The outlet of a garden hose: nozzles and longer hoses screw onto it. Datum: the front face of the sleeve that holds it; "behind" is towards the hose.

- Sleeve: M20 x 1 internal thread, from 0 to 11.5 mm behind.
- Clamped steel flange, 18 mm across, 12.6 mm behind. The piece must press on it before it touches the sleeve's front.
- Soft PVC tube, 12.7 x 9.5 mm, pushed on up to that flange. From 17 to 29 mm behind, it is crimped in a 12.4 mm bore and wants a squeeze of 20 to 35%.
- Outlet: male 3/4-11.5 NH. Mating nuts reach 11 mm past the free face of their 25 x 16 mm rubber washer, which must be squeezed by at least 0.5 mm.
- 15 litres a minute at low loss; 34 bar, 240 N of it on the tube joint; pull 1,000 N.
- Wet, against brass fittings; light; 200,000 a year.

Brass C360 suits brass fittings and cuts fast, so the coupler is turned from 28 mm hexagon bar. The bar's own flats stay as a 5 mm flange for the spanner. It stands 0.4 mm off the sleeve, so the thread tightens on the steel flange inside.

The threaded end is 12 mm long. A nut that reaches 11 mm then lets the washer be squeezed by 1 mm before it meets the hexagon. The rim is faced flat, 1.6 mm wide, to seal. Behind the thread a 24 mm neck gives the tool its run-out.

For the tube there is an 18 mm nipple with four barbs, 10 mm on a 9 mm root, with every crest inside the crimp. They leave 1.2 mm for a 1.6 mm wall. The 7.2 mm bore keeps 0.9 mm of brass under the barbs.

To save weight, the front is bored to 20 mm and then 15.5 mm. The thinnest place in the pull is the 18.5 mm relief behind the flange: 80 mm², or 12.5 MPa.

CAD program (CadQuery, mm):

```python
"""Male coupler."""

from math import cos, radians, tan
import cadquery as cq

GHT_D, GHT_PITCH = 26.99, 25.4 / 11.5  # garden hose thread 3/4-11.5 NH, ASME B1.20.7
GHT_DEPTH, GHT_FLAT, GHT_TURNS = 0.65 * GHT_PITCH, GHT_PITCH / 8, 5
REAR_D = 20
REAR_LEAD = 0.7
SLOPE = tan(radians(30))  # hexagon chamfers, thread flanks and cones
EDGE = 0.4
DRILL_POINT = 140
STEP_Z = -14.5
FIX_T = 1.5
SHELL_T = 0.4
TAIL_Z = STEP_Z + FIX_T + SHELL_T  # front of the clamped steel flange, on which the coupler's shoulder presses
BARBS, BARB_D, BARB_ROOT, BARB_PITCH, BARB_CONE, BARB_LAND = 4, 10, 9, 3.5, 2.2, 0.3
NIPPLE_L, STEM_D, WATER_D = 18, 9.6, 7.2
TIP_Z = TAIL_Z - NIPPLE_L
BARB_ZS = [TIP_Z + k * BARB_PITCH for k in range(BARBS)]
MALE_AF, MALE_CORNERS, MALE_Z, MALE_HEX_L, SPIGOT_L, NECK_D, NECK_L = 28, 32, 0.4, 5, 12, 24, 2.4
RELIEF_D, RELIEF_L = 18.5, 2
MOUTH_D, MOUTH_L, THROAT_D, THROAT_L = 20, 14, 15.5, 26.5
SPIGOT_Z = MALE_Z + MALE_HEX_L
MALE_TOP = SPIGOT_Z + SPIGOT_L
HELIX_Z = SPIGOT_Z + NECK_L - GHT_PITCH / 4  # where the thread runs out into the neck


def section(points):
    """Half of a round shape from (diameter, z) points, to be revolved."""
    return cq.Workplane("XZ").polyline([(d / 2, z) for d, z in points]).close()


def chamfered(corners, z0, z1, d0, d1, slope0=SLOPE, slope1=SLOPE):
    """Outline of a hexagon band from z0 to z1, chamfered from the diameters d0 and d1."""
    return [(d0, z0), (corners, z0 + (corners - d0) / 2 * slope0), (corners, z1 - (corners - d1) / 2 * slope1), (d1, z1)]


def drilled(d, top, depth):
    return section([(0, top), (d, top), (d, top - depth), (0, top - depth - d / 2 / tan(radians(DRILL_POINT / 2)))])


def tail():
    """Outline of the barbed nipple and the start of the rear thread, from the tip forward."""
    points = []
    for z in BARB_ZS:
        points += [(BARB_ROOT, z), (BARB_D, z + BARB_CONE), (BARB_D, z + BARB_CONE + BARB_LAND), (BARB_ROOT, z + BARB_CONE + BARB_LAND)]
    return points[:-1] + [(STEM_D, points[-1][1]), (STEM_D, TAIL_Z), (REAR_D - 2 * REAR_LEAD, TAIL_Z), (REAR_D, TAIL_Z + REAR_LEAD)]


lead, root, deep = (GHT_D - NECK_D) / 2, GHT_D / 2 - GHT_DEPTH, GHT_DEPTH + 0.1
groove = (
    cq.Workplane("XZ")
    .polyline([
        (root, GHT_FLAT / 2),
        (root, -GHT_FLAT / 2),
        (root + deep, -GHT_FLAT / 2 - deep * SLOPE),
        (root + deep, GHT_FLAT / 2 + deep * SLOPE),
    ])
    .close()
    .sweep(cq.Wire.makeHelix(GHT_PITCH, GHT_PITCH, root), isFrenet=True)
)

spigot = section([(0, SPIGOT_Z), (NECK_D, SPIGOT_Z), (NECK_D, SPIGOT_Z + NECK_L), (GHT_D, SPIGOT_Z + NECK_L + lead * SLOPE),
                  (GHT_D, MALE_TOP - lead), (NECK_D, MALE_TOP), (0, MALE_TOP)]).revolve()
for k in range(GHT_TURNS):
    spigot = spigot.cut(groove.translate((0, 0, HELIX_Z + k * GHT_PITCH)))

male = (
    section([(0, MALE_Z), *chamfered(MALE_CORNERS, MALE_Z, SPIGOT_Z, MALE_AF, MALE_AF), (0, SPIGOT_Z)])
    .revolve()
    .intersect(cq.Workplane("XY").polygon(6, MALE_AF / cos(radians(30))).extrude(SPIGOT_Z))
    .union(spigot)
    .union(section([(0, TIP_Z), *tail(), (REAR_D, MALE_Z - RELIEF_L), (RELIEF_D, MALE_Z - RELIEF_L),
                    (RELIEF_D, MALE_Z), (0, MALE_Z)]).revolve())
)
for d, depth in ((MOUTH_D, MOUTH_L), (THROAT_D, THROAT_L), (WATER_D, MALE_TOP - TIP_Z)):
    male = male.cut(drilled(d, MALE_TOP, depth).revolve())
male = male.faces(">Z").edges(cq.selectors.RadiusNthSelector(0)).chamfer(EDGE)

result = male
```
